Each forearm of a toy gripper is steered by a short link, 200,000 a year in all, that swings over a flat deck. At one end a split 3.6 mm pin rises from the deck, with a collar 1.2 mm high at its foot and the edge of its barb 6.0 mm up. Over most of the link's swing the deck ends some 7 mm from this pin. The other end, 14.4 mm away, hangs on a headed 3.6 mm pin from the forearm, whose underside is 7.2 mm above the deck; that pin's head is 5.2 mm across and fills the space from 0.5 to 1.7 mm above the deck. The steering force reaches about 3 N. The arm's weight, some 0.1 N with its load, should not tilt the link on its pin.

The heights set the thickness. Between collar and barb there are 4.8 mm, so the link is 4.5 mm thick, with 0.3 mm of play in all.

At the forearm's end the gap above is larger. A raised ring, 6 mm across and 1.2 mm high, fills it, and a recess 0.5 mm deep below makes room for the pin's head. The bore there is 5.2 mm long, which steadies the arm.

A round skid, 3 mm across, stands 1.5 mm down from the underside, 5.4 mm from the deck's pin, about as far out as the deck allows. It slides on the deck and props the link. But the arm hangs 7.8 mm beyond the skid's outer edge, and the link tips over that edge until it meets the far side of the barb, some 8.4 mm behind it. So the arm's 0.1 N presses the skid down with about 0.2 N and pulls the barb up with about 0.1 N. Any play between skid and barb therefore becomes tilt. A skid only as high as the collar, 1.2 mm, would leave 0.3 mm: the link would tilt by about 2° and its far end would hang 0.6 mm lower. One of 1.35 mm would still let it tilt by about 1° and hang 0.3 mm lower. At 1.5 mm the play is gone, as skid and link together fill the 6.0 mm from deck to barb, and the loaded link lies level. The raised ring then just reaches the forearm, 7.2 mm above the deck. The link isn't clamped, as it can still rock the other way, down to the collar. But a skid higher than that lifts the far end and soon jams the bore on the pin. So the mould is first cut for 1.35 mm, and then deepened bit by bit toward 1.5 mm, until the loaded link lies level and still turns freely. Each 0.05 mm of play that is left tilts it by 0.3°.

Both bores are 3.75 mm in round ends of 3.5 mm radius, which leaves 1.6 mm of wall. For 3 N that is plenty in ABS. Everything faces up or down, so a plain two-part injection mould makes it.

The model, in build123d:

```python
"""Guide link. Ties a forearm to the deck, so that the arm swings out as its shoulder goes back.

The deck's pin stands at the origin and the forearm's on +x. z = 0 is the link's underside, 1.5 above the deck when the skid lies on it.
"""

import math
from build123d import *

TOP = Plane.XY
ADD = Mode.ADD
CUT = Mode.SUBTRACT
O = (0, 0)


def eye(u, v, r):
    """A round end of an outline, given by its centre. Other nodes are corners: (u, v) or (u, v, radius)."""
    return u, v, r, "centre"


def heading(a, b):
    return math.degrees(math.atan2(b[1] - a[1], b[0] - a[0]))


DRAFT = 0.6
PIN = 3.6
PLAY = 0.15  # on the diameter of a running pin
END_PLAY = 0.15
BARB_ROOM = 4.9
LINK_T = 4.5
COLLAR_D, COLLAR_T = 5.2, 1.2
BEARING_L = LINK_T  # of a link on a snap pin
STEP = COLLAR_T + END_PLAY  # between two pinned links
AXLE_PIN_L = 10
LOBE_PIN = (11.3, -53.5)
ANCHOR = (4.2, -41)
GUIDE_L = math.dist(ANCHOR, LOBE_PIN)
LOBE_SEAT = 2 * LINK_T + STEP + END_PLAY - AXLE_PIN_L


def outline(nodes, inset=0.0):
    """A closed face through corners and round ends, moved inward by inset."""
    if sum(a[0] * b[1] - b[0] * a[1] for a, b in zip(nodes, nodes[1:] + nodes[:1])) < -1e-9:
        nodes = nodes[::-1]
    sides = []
    for a, b in zip(nodes, nodes[1:] + nodes[:1]):
        ra, rb = (n[2] if len(n) == 4 else 0 for n in (a, b))
        angle = math.radians(heading(a, b)) - math.asin((rb - ra) / math.dist(a[:2], b[:2]))
        along, out = Vector(math.cos(angle), math.sin(angle)), Vector(math.sin(angle), -math.cos(angle))
        sides.append((Vector(*a[:2]) + out * (ra - inset), along, out))
    joints = []
    for node, (p, d, n), (q, e, m) in zip(nodes, sides[-1:] + sides, sides):
        turn = math.atan2(d.cross(e).Z, d.dot(e))
        if len(node) == 4:
            centre, r = Vector(*node[:2]), node[2] - inset
            joints.append((centre + n * r, centre + n.rotate(Axis.Z, math.degrees(turn) % 360 / 2) * r, centre + m * r))
            continue
        corner = p + d * ((q - p).cross(e).Z / d.cross(e).Z)
        if len(node) == 2:
            joints.append((corner, None, corner))
            continue
        r = max(node[2] - math.copysign(inset, turn), 0.15)
        back = r * math.tan(abs(turn) / 2)
        joints.append((corner - d * back, corner + (e - d).normalized() * r * (1 / math.cos(turn / 2) - 1), corner + e * back))
    edges = []
    for (start, middle, end), following in zip(joints, joints[1:] + joints[:1]):
        if middle is not None:
            edges.append(Edge.make_three_point_arc(start, middle, end))
        edges.append(Edge.make_line(end, following[0]))
    return Face(Wire(edges))


def lean(length):
    return abs(length) * math.tan(math.radians(DRAFT))


def pad(nodes, a, b, plane=TOP, mode=ADD, bevel=0.0, inset=0.0):
    """An outline raised from level a to level b, narrowing by the draft; bevel breaks the edge at b."""
    levels = [(a, inset), (b, inset + lean(b - a) + bevel)]
    if bevel:
        levels[1:1] = [(b - math.copysign(bevel, b - a), inset + lean(abs(b - a) - bevel))]
    return loft([plane.offset(h) * outline(nodes, i) for h, i in levels], ruled=True, mode=mode)


def turned(profile, at=(0, 0), plane=TOP, mode=ADD, arc=360, start=0):
    """A profile of (radius, level) revolved about the normal through at."""
    place = plane.location * Pos(*at)
    return revolve(place * Rot(90, 0, 0) * Rot(0, start, 0) * outline(profile), Axis.Z.located(place), arc, mode=mode)


def stud(at, d, a, b, plane=TOP, mode=ADD, bevel=0.0):
    """A round boss or hole, d across at level a and narrowing toward b."""
    r = d / 2 - lean(b - a)
    tip = [(r + lean(bevel), b - math.copysign(bevel, b - a)), (r - bevel, b)] if bevel else [(r, b)]
    return turned([(0, a), (d / 2, a), *tip, (0, b)], at, plane, mode)


def hole(at, d, a, b, plane=TOP, lead=0.3, taper=True):
    """A cored hole with a lead-in at its mouth a."""
    throat = a + math.copysign(lead, b - a)
    turned([(0, a), (d / 2 + lead, a), (d / 2 - taper * lean(lead), throat), (d / 2 - taper * lean(b - a), b), (0, b)], at, plane, CUT)


def pivot_hole(at, a, catch, b, plane=TOP):
    """A running hole entered at a, which narrows as its split pin does, with room for the barbs from catch on to b."""
    hole(at, PIN + PLAY, a, catch, plane)
    if b != catch:
        stud(at, BARB_ROOM, b, catch, plane, CUT)


with BuildPart() as p:
    pad([eye(0, 0, 3.5), eye(GUIDE_L, 0, 3.5)], 0, LINK_T)
    stud((GUIDE_L, 0), 6, LINK_T, LINK_T + COLLAR_T)
    pivot_hole(O, 0, BEARING_L, LINK_T)
    hole((GUIDE_L, 0), PIN + PLAY, LINK_T + COLLAR_T, LOBE_SEAT, taper=False)
    stud((GUIDE_L, 0), COLLAR_D + 0.3, 0, LOBE_SEAT, mode=CUT)
    # A skid on the deck. It takes up the play under the barb, so that the arm's weight can't tilt the link; the mould is first cut 0.15 short
    stud((5.4, 0), 3, 0, -COLLAR_T - 2 * END_PLAY, bevel=0.3)

result = p.part
```
